- Top half of an ultrasonic cleaner's case: it holds the tank, basket, lid and controls. 60,000 a year.
- Datum: bench level, case centre, y rearward. "Oval r" means radius r about centres at y −11 and 14.
- Tank flange: top at z 85.4, under a soft ring 2.4 mm thick, oval 62 to 70.8, to be squeezed 0.5 mm. An earth tab 10 mm wide runs out from the flange to (42.7, 82.3), with an M4 stud hanging from it at (40, 78); both must stay clear.
- Basket: brim oval 65 rests at z 90; body oval 60.8 passes through.
- Carrier: six ears, top at z 75.5, 2.9 mm screws at (±48, 71.2), (±48, −68.2), (±74.7, 1.5).
- Lid: knuckle 36 mm wide, 5 mm pins at y 86.5, z 112. Open, its heel pushes forward at y 82.6, z 103.4.
- Panel: shield 48 mm wide, 2.1 mm thick, z 50 to 100, leaning back 17°, wired from behind.
- Lower shell: lip 2 mm high, 1.2 mm inside the surface.
- Loads: 530 N at the heel, 275 N rearward per pin, 100 N on the rim.
- Splashes, live parts inside.

Live parts call for flame-retardant ABS. The shape is injection moulded, with slides for the panel recess and the pin holes.

A well sinks from the rim at z 102 to a ledge at z 90. The basket hangs on the ledge's top, and a bead 0.5 mm proud beneath it squeezes the ring. Ribs at both ends centre the ring. A 1.5 mm chamfer at the well's mouth leads the basket in.

Each lug is 10 mm wide and cored from below, which avoids a thick lump. At the rim's level 275 N × 10 mm gives about 20 MPa. The ring round the bore, 2 mm thick but only 1.5 mm above the core, is the weaker place and needs a test. The stop is 26 mm wide and thins to 2.9 mm where the well cuts it: 530 × 1.4 / 36 = 20.6 MPa.

Six bosses seat on the carrier's ears. Round the panel opening a land carries the glue.

The model, in CadQuery:

```python
"""Upper shell."""

import math
import cadquery as cq

WALL, DRAFT = 2.5, 1
RIM = 102
UPPER = ((40, 85.9, 105.4, 101.6), (56, 85.7, 104.8, 100.7), (72, 83.3, 102.2, 98.5), (87, 78.3, 96.8, 94.3), (RIM, 70.8, 89.2, 87.8))
REAR_FULLNESS = 0.7  # the plan is an ellipse in front and squarer behind
SEAM = ((-135, 50.3, 13.4), (0, 51.3, 0), (135, 38.6, 1.4))  # y, z, dip under the panel
DIP_W, SEAM_GAP = 43, 0.3
LIP_H, LIP_IN, LIP_PLAY = 2, 1.2, 0.15  # stepped lip
RIB = 1.5
BATH_Y, STRAIGHT = 1.5, 25
WELL_R, WELL_WALL, LEDGE_R, LEDGE = 65.5, 2.2, 61.5, 90
MOUTH = 1.5  # a chamfer leads the basket and the lid's drips into the well
SEAL_SQUEEZE = 0.5
SEAL_R = (62, 70.8)
BEAD_R = WELL_R + WELL_WALL / 2  # a bead under the well and the carrier's rim press the seal here
SEAT_RIBS, SEAT_Z = (0, 25, 70, 110, 155, 180), 82.5  # ribs at each end that centre the seal
ENDS = [cq.Location((0, BATH_Y, 0), (0, 0, 1), turn) * cq.Location((0, STRAIGHT / 2, 0)) for turn in (0, 180)]
CARRIER_Z = 73
EAR_R = 74.7
EAR_Z = CARRIER_Z + WALL
EARS = [end * cq.Location((0, 0, 0), (0, 0, 1), a) * cq.Location((EAR_R, 0, 0)) for end in ENDS for a in (50, 130)]
EARS += [cq.Location((0, BATH_Y, 0), (0, 0, 1), a) * cq.Location((EAR_R, 0, 0)) for a in (0, 180)]  # and one in the middle of each long side
BOSS_D = 6.4
PILOT = 2.4
HINGE_Y, HINGE_Z, HINGE_R, OPEN = 86.5, 112, 4.5, 105
KNUCKLE = 36
LUG = 10
HINGE_PLAY = 0.5
LUG_X = KNUCKLE / 2 + HINGE_PLAY
LUG_BORE = 4.95
HEEL_L, HEEL_DROP, STOP, STOP_Z = 9.3, 1.5, (26, 5), 105  # heel and stop of the open lid
PANEL_TILT = 17
PANEL = cq.Location((0, -86.2, 85.8), (1, 0, 0), 90 - PANEL_TILT)
SHIELD_AT, SHIELD, SHIELD_TOP = (0, 19), (24.3, 56), 11.8
PANEL_SUNK = 1.4
PANEL_LAND = 2.5
PANEL_PLAY = 0.15
GLUE = 0.1


def lean(height, angle=DRAFT):
    return height * math.tan(math.radians(angle))


def plan(z, half, front, rear):
    points = []
    for k in range(32):
        c, s = math.sin(-k * math.pi / 16), math.cos(k * math.pi / 16)
        n = 2 + REAR_FULLNESS * ((1 + s) / 2) ** 2
        r = (abs(c) ** n + abs(s) ** n) ** (-1 / n)
        points.append(cq.Vector(half * r * c, (rear if s > 0 else front) * r * s, z))
    return cq.Wire.assembleEdges([cq.Edge.makeSpline(points, periodic=True, parameters=list(range(33)))])


def egg(rows, inset=0):
    """The smooth body through the rows, or one that lies so far inside it."""
    plans = []
    for k, row in enumerate(rows):
        a, b = rows[max(k - 1, 0)], rows[min(k + 1, len(rows) - 1)]
        plans.append(plan(row[0], *(row[i] - inset * math.hypot(1, (b[i] - a[i]) / (b[0] - a[0])) for i in (1, 2, 3))))
    return cq.Workplane(obj=cq.Solid.makeLoft(plans))


def below_seam(rise=0):
    sections = []
    for y, z, dip in SEAM:
        z += rise
        section = (
            cq.Workplane("XZ", origin=(0, y, 0))
            .spline([(x * DIP_W, z - share * dip) for x, share in ((-1, 0), (-0.56, 0.7), (0, 1), (0.56, 0.7), (1, 0))], tangents=[(1, 0), (1, 0)])
            .lineTo(130, z)
            .lineTo(130, -40)
            .lineTo(-130, -40)
            .lineTo(-130, z)
            .close()
        )
        sections.append(section.val())
    return cq.Workplane(obj=cq.Solid.makeLoft(sections))


def oval(section):
    """Carries a section, drawn as radius and height in the XZ plane, round the bath."""
    start = cq.Workplane("XZ", origin=(0, BATH_Y + STRAIGHT / 2, 0)).placeSketch(section)
    half = start.revolve(180, (0, 0, 0), (0, 1, 0)).union(start.extrude(STRAIGHT))
    return half.union(half.rotate((0, BATH_Y, 0), (0, BATH_Y, 1), 180))


def profile(points):
    return cq.Sketch().polygon([*points, points[0]])


def block(x, y, z, size, height, taper=DRAFT):
    """A drafted block that stands on x, y, z."""
    return cq.Workplane("XY", origin=(x, y, z)).rect(*size).extrude(height, taper=taper)


def boss(d, pilot, height):
    """A screw boss along +z from its mouth."""
    post = cq.Workplane(obj=cq.Solid.makeCone(d / 2, d / 2 + lean(height, 0.6), height))
    return post.cut(cq.Solid.makeCone(pilot / 2, pilot / 2 - lean(height, 0.6), height))


def shield(inset):
    """The panel's outline in its own frame, as a prism that runs level to the front."""
    outline = cq.Workplane("XY", origin=(*SHIELD_AT, -1)).ellipse(SHIELD[0] - inset, SHIELD[1] - inset).val()
    prism = cq.Solid.extrudeLinear(outline, [], cq.Vector(0, -lean(60, PANEL_TILT), 60))
    below_top = cq.Workplane("XY", origin=(0, SHIELD_TOP - inset - 100, 0)).box(200, 200, 200)
    return cq.Workplane(obj=prism).intersect(below_top)


def lug():
    x, foot = LUG_X + LUG / 2, 80
    rise = HINGE_Z - foot
    half = HINGE_R + lean(rise)
    return (
        cq.Workplane("YZ")
        .moveTo(HINGE_Y - half, foot)
        .lineTo(HINGE_Y - HINGE_R, HINGE_Z)
        .threePointArc((HINGE_Y, HINGE_Z + HINGE_R), (HINGE_Y + HINGE_R, HINGE_Z))
        .lineTo(HINGE_Y + half, foot)
        .close()
        .extrude(2 * x)
        .intersect(block(x, HINGE_Y, foot, (LUG + 2 * lean(rise), 20), rise + 10))
    )


under = LEDGE - WELL_WALL
turn = math.radians(OPEN)
stop_y = HINGE_Y + HEEL_L * math.cos(turn) - HEEL_DROP * math.sin(turn)  # where the heel's tip lands
seat = SEAL_R[1] + 0.1

rib = block(seat - 0.5, 0, RIM, (7, RIB), SEAT_Z - RIM, 0.6).val()
ribs = cq.Workplane(
    obj=cq.Compound.makeCompound([rib.moved(end * cq.Location((0, 0, 0), (0, 0, 1), a)) for end in ENDS for a in SEAT_RIBS])
).cut(oval(profile([(0, SEAT_Z), (seat + 1, SEAT_Z), (seat + 0.1, SEAT_Z + 1.5), (seat, under), (0, under)])))

bead = cq.Sketch().push([(BEAD_R, under + 1 - SEAL_SQUEEZE)]).circle(1)

room = (
    egg(UPPER, WALL)
    .cut(block(0, 0, RIM - WELL_WALL, (250, 250), 10, 0))
    .cut(oval(profile([(0, under), (WELL_R + WELL_WALL, under), (WELL_R + WELL_WALL + lean(RIM - under), RIM), (0, RIM)])))
    .cut(ribs)
    .cut(oval(bead))
)
ear_boss = boss(BOSS_D, PILOT, RIM - EAR_Z).translate((0, 0, EAR_Z)).val()
ear_tie = block(10, 0, RIM, (15, 1.6), EAR_Z + 3 - RIM, 0.6).val()
for ear in EARS:  # bosses for the carrier, each tied to the wall
    room = room.cut(ear_boss.moved(ear)).cut(ear_tie.moved(ear))

shell = (
    egg(UPPER)
    .cut(oval(profile([(0, RIM - MOUTH), (WELL_R, RIM - MOUTH), (WELL_R + MOUTH, RIM), (0, RIM)])))
    .union(lug())
    .union(lug().mirror("YZ"))
    .union(block(0, stop_y - STOP[1] / 2, RIM - 2, STOP, STOP_Z - RIM + 2, 0))
    .cut(room)
)
for side in (-1, 1):  # the lugs are cored from below
    shell = shell.cut(block(side * (LUG_X + LUG / 2), HINGE_Y, 80, (LUG - 4, 5), HINGE_Z - 84, 0.6))
shell = shell.cut(cq.Workplane("YZ", origin=(-40, HINGE_Y, HINGE_Z)).circle(LUG_BORE / 2).extrude(80))

well = (
    profile([(0, under - 1), (LEDGE_R, under - 1), (LEDGE_R, LEDGE), (WELL_R, LEDGE), (WELL_R + lean(STOP_Z + 1 - LEDGE), STOP_Z + 1), (0, STOP_Z + 1)])
    .vertices(cq.selectors.NearestToPointSelector((WELL_R, LEDGE, 0)))
    .fillet(0.5)
    .reset()
)
shell = (
    shell.cut(oval(well))
    .cut(below_seam(SEAM_GAP))
    .cut(egg(UPPER, LIP_IN - LIP_PLAY).intersect(below_seam(LIP_H + SEAM_GAP)))
    .cut(cq.Workplane(obj=shield(-PANEL_PLAY).val().moved(PANEL)).cut(egg(UPPER, PANEL_SUNK + GLUE)))
    .cut(shield(PANEL_LAND).val().moved(PANEL))
)

result = shell
```
